- Forms the top of a table leg, and passes the table's weight into the leg's tube.
- Datum: the leg's axis and the seat plane on top.
- Below: a 90 x 90 x 5 square tube, centred on the axis and joined to this part for good. Its far end is closed later.
- Above: a flat milled pad. Four M16 x 30 screws, class 8.8, come down through it at (-20, -20), (80, -20), (-20, 80) and (80, 80), and reach 17 below the seat.
- The table's outer faces are at x = -70 and y = -70; nothing may stick out past them.
- Load: 19.6 kN down, with 1.3 kNm of tipping.
- Indoor workshop; the leg is painted, but its seat must stay bare and flat.
- 1,200 a year.

The plate has two jobs side by side, and its outline is the sum of both. A 104 square over the tube leaves a ledge of 7 for the fillet weld. A 136 square round the screws gives each 18 from its centre to the edge. Together they span 150 each way and stop 18 inside the table's faces.

At 17 thick, less a 1 mm countersink, each thread has 16 engaged, one diameter, and the screw ends flush below. Tipping adds 1.3 kNm/0.1 m = 13 kN to a pair of screws.

S355 is plasma cut and welded to the tube. Only then is it faced, drilled and tapped, since welding would warp a finished seat. One hole opens inside the tube, so this is done while the far end can still let the chips out. Seat and threads are masked for the powder coat.

The model, in build123d:

```python
"""Head plate. Z is the leg's axis; z = 0 is the lower face, against the tube, and the seat is at z = 17."""

import math
from build123d import *

GRID = 100
LEG_OFF = 20  # both ways from the nearest screw to the leg's axis
HEAD, HEAD_T, HEAD_R = 104, 17, 5  # its thickness, for one diameter of thread
EAR_R = 18
PAD_OFF = GRID / 2 - LEG_OFF  # both ways from a leg's axis to the middle of its pad
PAD_HOLES = [(x * GRID / 2, y * GRID / 2) for x in (-1, 1) for y in (-1, 1)]
SCREW_AT = [(x + PAD_OFF, y + PAD_OFF) for x, y in PAD_HOLES]
SCREW_D = 16
LEAD_IN = 1  # countersink of the tapped holes

with BuildPart() as head:
    with BuildSketch() as plan:
        RectangleRounded(HEAD, HEAD, HEAD_R)
        with Locations((PAD_OFF, PAD_OFF)):
            RectangleRounded(GRID + 2 * EAR_R, GRID + 2 * EAR_R, EAR_R)
        fillet([v for v in plan.vertices() if math.isclose(min(v.X, v.Y), -LEG_OFF - EAR_R)
                and math.isclose(max(v.X, v.Y), HEAD / 2)], HEAD_R)  # the two inside corners
    extrude(amount=HEAD_T)
    with Locations([(x, y, HEAD_T) for x, y in SCREW_AT]):
        CounterSinkHole(SCREW_D / 2, SCREW_D / 2 + LEAD_IN, counter_sink_angle=90)  # M16

result = head.part
```
